When a cart's battery is flat, someone has to free its brake by hand before towing. The brake's release yoke is buried under the frame; this piece brings it within reach from the cart's end.

- Yoke: has an M10 stud, 14 mm long, pointing at the cart's end. The stud's base is 100 mm from the yoke's swing axis.
- Movement: 10 degrees sideways, where the yoke latches.
- The end cover's outer face is 475 mm from the swing axis. The hand comes in under its edge, 90 mm above the stud's centreline.
- An end beam crosses 65 mm above that centreline.
- Nothing may stick out past the end cover.
- Used rarely, with gloves, in dirt. 100 a year.

A plain round bar does this. I make it 300 mm long, so its tip is 400 mm from the swing axis and 75 mm inside the end cover: easy to find with a hand under the edge. A flat wall can't reach the tip, but the bar hangs 82 mm below the cover's edge, so something low on the track can still knock it. Ten degrees then move the tip about 70 mm, a clear stroke that can be felt even with gloves on.

At 16 mm in diameter it fills the hand well enough, passes 57 mm below the end beam, and leaves 3 mm of wall round the M10 thread. The thread is 15 mm deep for the 14 mm stud, so the bar's face tightens against the stud's base before the stud bottoms.

Bright finish or a grip would add nothing for a few uses a year. It is S235 bar, sawn, tapped at one end, chamfered at the other and painted. The saw alone would leave a sharp edge on the free end, just where the hand feels for it, so that end has a chamfer of 1 mm x 45 degrees.

The part in OpenSCAD (millimetres):

```openscad
/* Release handle. x = 0 is the tapped face, which seats on the stud's base 100 mm from the yoke's swing axis; +x points at the cart's end. */

$fn = 96;
eps = 0.01;

THREAD_D = 10;
PITCH = 1.5;
TAP_DRILL = 8.5;
HANDLE_D = 16;
HANDLE_L = 300;
HANDLE_THREAD = 15;  // brings the release out under the end beam, toward the end cover
CHAMFER = 1;

// A blind tapped hole below z = 0: the drill goes three pitches deeper than the thread.
module tapped(d, depth) {
    r = TAP_DRILL / 2;
    deep = depth + 3 * PITCH;
    rotate_extrude()
        polygon([
            [0, eps], [d / 2, eps], [d / 2, -depth],
            [r, -depth], [r, -deep], [0, -deep - 0.6 * r]
        ]);
}

module handle() {
    difference() {
        rotate([0, 90, 0])
            rotate_extrude()
                polygon([
                    [0, 0], [HANDLE_D / 2, 0],
                    [HANDLE_D / 2, HANDLE_L - CHAMFER],
                    [HANDLE_D / 2 - CHAMFER, HANDLE_L],  // the hand feels for this end
                    [0, HANDLE_L]
                ]);
        rotate([0, -90, 0])
            tapped(THREAD_D, HANDLE_THREAD);
    }
}

handle();
```
